- Upright carrier for a small vehicle's electrics, about 2 kg; 200 a year.
- Datum: top of an 8 mm steel shelf, and the face of a cross member above its inner edge.
- Shelf: M5 threads 100 mm out from that face, 144 mm either side of the middle. Cross member: M6 threads 41 mm up, 28 mm either side. Both are welded, so positions vary.
- To carry: three motor drivers, 110 × 36 × 70 mm, which give off heat; units of 80 × 44, 46 × 44, 84 × 30, 84 × 45, 50 × 40 and 28 × 16 mm. All have an M4 ear, 12 mm long, at each end. Also a 100 × 140 mm circuit board on six M3 supports, and a drip tray on two M4 screws.
- Motor and sensor cables come from behind, low down. Other leads run across the carrier's back, in four clips on M3 screws.
- Behind, in the middle, the end of a motor stands 10 mm out past the cross member's face. It is 50 mm across, its centre 133 mm up.
- Room: 135 mm out from the cross member, plugs included; 239 mm up. Above 204 mm, only 396 mm wide and 73 mm out.

Everything should be wired on the bench and go in as one unit, so I put it all on one flat plate, 380 × 210 mm. It passes between the side limits with 8 mm each side, and its top is 220 mm above the shelf. It is 3 mm 5052 aluminium, which spreads the drivers' heat and needs no paint.

The drivers stand upright in the middle, the power units in a column on one side, the circuit board on the other. Four 20 mm holes near the lower edge take bushings for the cables from behind.

The plate's back is 20 mm from the cross member, on spacers, which leaves room for clips and leads, and 10 mm to the motor's end. The clips' screws go into four M3 threads in the plate, drawn as 3 mm holes. In front, 112 mm remain for 70 mm drivers and their plugs.

Two feet, 36 mm wide, are bent out in one stroke and reach the shelf's threads. Fixing holes are 6.5 mm for M5 and 7.5 mm for M6, to suit the welded frame. Pressed-in nuts and standoffs let every unit be screwed on from the front.

The part in CadQuery (millimetres):

```python
"""Electrical panel.

X runs out from the cross member, Y across and Z up from the floor. The shelf's top is at z = 130, the cross member's face at x = 180.
"""

import cadquery as cq

WIDE = {3: 4.0, 5: 6.5, 6: 7.5}  # where a screw meets a weldment, and has to find its place
CLINCH_HOLE, STANDOFF_HOLE = 5.4, 4.2  # M4 clinch nut, M3 clinch standoff
ENDS = SIDES = (1, -1)
CASTOR_H = 122  # from the floor to the shelf's underside
SHELF_T = 8
SHEET, SHEET_R = 3, 3  # thickness and inside bend radius
CROSS_H = 20
CROSS_STOCK = 1
SHELF_STEP = 288
LIFT_Z = 180
PANEL_X, PANEL_W, PANEL_TOP, PANEL_LOW = 203, 380, 350, 140
PANEL_FOOT_X, PANEL_FOOT_Y, PANEL_SCREW, PANEL_STAY_Y = SHELF_STEP, (126, 162), (280, 144), 28
STOP_CLIP, SWITCH_CLIP, READER_CLIP, FIELD_CLIP = (-28, 233), (-28, 191), (150, 291), (-28, 327)  # y and z, on the panel's back
DRIP_SCREW = (120, 342)
DRIVER_Y, DRIVER_Z, DRIVER = (56, 0, -56), 245, (110, 36, 70)
POWER_Y, EAR_L = -134, 12
CONVERTER_Z, CONVERTER = 164, (80, 44, 28)
CONTACTOR_Z, CONTACTOR = 212, (46, 44, 50)
BLOCK_Z, BLOCK = 253, (84, 30, 28)
RELAY_Z, RELAY = 295, (84, 45, 66)
RADIO_Y, RADIO_Z, RADIO = 116, 162, (50, 40, 22)
PRECHARGE_Y, PRECHARGE = -87, (28, 16, 15)
GROMMET_HOLE, GROMMET_Z, SIGNAL_Y = 20, 153, 172
BOARD_Y = 134
BOARD_Z = 255
BOARD_HOLES = (90, 130)
CROSS_Z = LIFT_Z + CROSS_STOCK - CROSS_H / 2
SHELF_TOP = CASTOR_H + SHELF_T


def ears(y, z, size, upright=False):
    """The y and z of the screws at a module's two ends."""
    reach = (size[0] + EAR_L) / 2
    return [(y, z + end * reach) if upright else (y + end * reach, z) for end in ENDS]


MODULE_SCREWS = [point for y in DRIVER_Y for point in ears(y, DRIVER_Z, DRIVER, upright=True)] + [
    *ears(POWER_Y, CONVERTER_Z, CONVERTER),
    *ears(POWER_Y, CONTACTOR_Z, CONTACTOR),
    *ears(POWER_Y, BLOCK_Z, BLOCK),
    *ears(POWER_Y, RELAY_Z, RELAY),
    *ears(RADIO_Y, RADIO_Z, RADIO),
    *ears(PRECHARGE_Y, CONTACTOR_Z, PRECHARGE, upright=True),
]
DRIP_SCREWS = [(side * DRIP_SCREW[0], DRIP_SCREW[1]) for side in SIDES]
PANEL_NUTS = MODULE_SCREWS + DRIP_SCREWS
GROMMETS = [(y, GROMMET_Z) for y in (*DRIVER_Y, SIGNAL_Y)]
STANDOFFS = [(BOARD_Y + end * BOARD_HOLES[0] / 2, BOARD_Z + k * BOARD_HOLES[1] / 2) for end in ENDS for k in (-1, 0, 1)]
PANEL_STAY_SCREWS = [(side * PANEL_STAY_Y, CROSS_Z) for side in SIDES]
PANEL_CLIPS = [STOP_CLIP, SWITCH_CLIP, READER_CLIP, FIELD_CLIP]

panel = (
    cq.Workplane("YZ", origin=(PANEL_X, 0, 0))
    .moveTo(0, (PANEL_TOP + PANEL_LOW) / 2)
    .rect(PANEL_W, PANEL_TOP - PANEL_LOW)
    .extrude(-SHEET)
    .edges("|X")
    .fillet(5)
)
for points, diameter in (
    (PANEL_NUTS, CLINCH_HOLE),
    (STANDOFFS, STANDOFF_HOLE),
    (GROMMETS, GROMMET_HOLE),
    (PANEL_CLIPS, 3),
    (PANEL_STAY_SCREWS, WIDE[6]),
):
    panel = panel.pushPoints(points).hole(diameter)

back, foot_top, outer_r = PANEL_X - SHEET, SHELF_TOP + SHEET, SHEET_R + SHEET
foot = (
    cq.Workplane("XZ", origin=(0, sum(PANEL_FOOT_Y) / 2, 0))
    .moveTo(back, PANEL_LOW + 1)
    .lineTo(back, SHELF_TOP + outer_r)
    .tangentArcPoint((back + outer_r, SHELF_TOP), relative=False)
    .lineTo(PANEL_FOOT_X, SHELF_TOP)
    .lineTo(PANEL_FOOT_X, foot_top)
    .lineTo(PANEL_X + SHEET_R, foot_top)
    .tangentArcPoint((PANEL_X, foot_top + SHEET_R), relative=False)
    .lineTo(PANEL_X, PANEL_LOW + 1)
    .close()
    .extrude((PANEL_FOOT_Y[1] - PANEL_FOOT_Y[0]) / 2, both=True)
    .copyWorkplane(cq.Workplane("XY", origin=(0, 0, foot_top)))
    .pushPoints([PANEL_SCREW])
    .hole(WIDE[5])
)

result = panel.union(foot).union(foot.mirror("XZ"))
```
